Design the strip that carries a profile rail on a welded track beam. The beam is a 150 square tube with a 12 mm wall; the flat on its top ends 32 mm to one side of the rail's centre line. The rail is 45 wide and 38 high, with M12 screws every 105 mm, the first 52.5 from the end of the run. The screws are 40 long, and their heads bear 21 above the rail's foot. Below their flanges the roller blocks reach 43 to either side of the centre line, and their undersides pass 9.5 above the rail's foot. Three blocks together press down with up to 29 kN or pull up with 11 kN, and the drive pushes sideways with 2.5 kN. The rail must lie straight although welding distorts the beam. A run is 7,350 long, half of it on each of two welded modules that are lined up on their feet, and comes in ten equal lengths, as much as our gantry mills at one go. That makes 2,000 lengths a year.

Welding pulls the beam out of line, so the surface that matters has to be cut afterwards. I saw flat bar of S235, weld it to the tube, and then mill the seat and a shoulder in one line along the module. The gantry cuts one length at a time, so at each shift the module is set by the seat and shoulder already cut, or they would step at the butts. The rail is pushed against that shoulder and comes out straight without a gauge.

A length is 735, seven screw pitches, so every butt falls midway between two screws. The width of 60 stays on the tube's flat, which ends at 32 from the centre line. The screws reach 19 below the rail, and a 20 mm seat gives them 1.6 diameters of thread in the strip alone. The shoulder is 7.5 wide and 5 high, so the blocks pass 4.5 above it. Seat and shoulder stay unpainted.

The part in build123d (millimetres):

```python
"""Rail seat: x from one end, y from the rail's centre line, z from the top of the beam. The rail's foot lies at z = 20."""

import math
from collections import namedtuple
from build123d import *

RAIL_W = 45
RAIL_PITCH = 105
RAIL_HOLES = 35
RAIL_SEAT_W, SEAT_T, SHOULDER_H = 60, 20, 5  # seats and shoulders are milled in line on the welded module, and left bare
SEAT_PITCHES = 7  # the seat is welded on in lengths that the gantry mills at one go
RAIL_SEAT_L = RAIL_PITCH * SEAT_PITCHES
PITCH = {4: 0.7, 5: 0.8, 6: 1, 8: 1.25, 10: 1.5, 12: 1.75, 16: 2, 18: 1, 20: 2.5, 24: 3}
CUT = Mode.SUBTRACT


def slab(x0, x1, y0, y1, z0, z1, mode=Mode.ADD):
    with Locations(((x0 + x1) / 2, (y0 + y1) / 2, (z0 + z1) / 2)):
        Box(abs(x1 - x0), abs(y1 - y0), abs(z1 - z0), mode=mode)


def outline(points, on=Plane.XY, radius=0):
    """A closed polygon on a plane; a third number on a point, or radius, rounds that corner."""
    edges, ends = [], []
    for before, corner, after in zip([points[-1], *points], points, [*points[1:], points[0]]):
        at, r = Vector(*corner[:2]), corner[2] if len(corner) > 2 else radius
        a, b = (Vector(*before[:2]) - at).normalized(), (Vector(*after[:2]) - at).normalized()
        half = math.radians(a.get_angle(b)) / 2
        ends.append((at + a * (r / math.tan(half)), at + (a + b).normalized() * (r / math.sin(half) - r) if r else None, at + b * (r / math.tan(half))))
    for (start, middle, end), following in zip(ends, [*ends[1:], ends[0]]):
        if middle is not None:
            edges.append(Edge.make_three_point_arc(start, middle, end))
        edges.append(Edge.make_line(end, following[0]))
    face = Face(Wire(edges))
    return on * (face if face.normal_at().Z > 0 else -face)


Turned = namedtuple("Turned", "outer inner")


def half_section(shape, on=Plane.XY):
    inner = shape.inner or [(0, shape.outer[0][1]), (0, shape.outer[-1][1])]
    return outline([*shape.outer, *inner[::-1]], Plane(on.origin, on.x_dir, -on.y_dir))


Holes = namedtuple("Holes", "kind plane at d depth through sink sink_d pitch", defaults=(True, 0, 0, 0))


def tapped(plane, at, screw, depth, through=False, sink=0, sink_d=0, pitch=None):
    """Threads to a depth below the plane, spot-faced by sink."""
    return Holes("tap", plane, at, screw, depth, through, sink, sink_d, pitch or PITCH[screw])


def drill(*patterns):
    for h in patterns:
        over = 0.5 * h.through
        with Locations(*[h.plane.location * Pos(*p) for p in h.at]):
            steps = [(h.sink_d / 2, 0), (h.sink_d / 2, -h.sink), (h.d / 2, -h.sink)] if h.sink else [(h.d / 2, 0)]
            if h.kind == "countersink":
                steps = [(h.sink_d / 2, 0), (h.d / 2, (h.d - h.sink_d) / 2)]
            steps.append((h.d / 2, -h.depth - over))
            if h.kind == "tap" and not h.through:
                core = (h.d - h.pitch) / 2
                steps += [(core, -h.depth), (core, -h.depth - 3 * h.pitch)]
            add(Solid.revolve(half_section(Turned(steps, ())), 360, Axis.Z), mode=CUT)


RAIL_SCREW_X = [RAIL_PITCH * (k + 0.5) for k in range(RAIL_HOLES)]
RAIL_SEAT_HOLES = tapped(Plane.XY.offset(SEAT_T), [(x, 0) for x in RAIL_SCREW_X[:SEAT_PITCHES]], 12, SEAT_T, True)

with BuildPart() as strip:
    slab(0, RAIL_SEAT_L, -RAIL_SEAT_W / 2, RAIL_SEAT_W / 2, 0, SEAT_T)
    slab(0, RAIL_SEAT_L, RAIL_W / 2, RAIL_SEAT_W / 2, SEAT_T, SEAT_T + SHOULDER_H)
    drill(RAIL_SEAT_HOLES)

result = strip.part
```
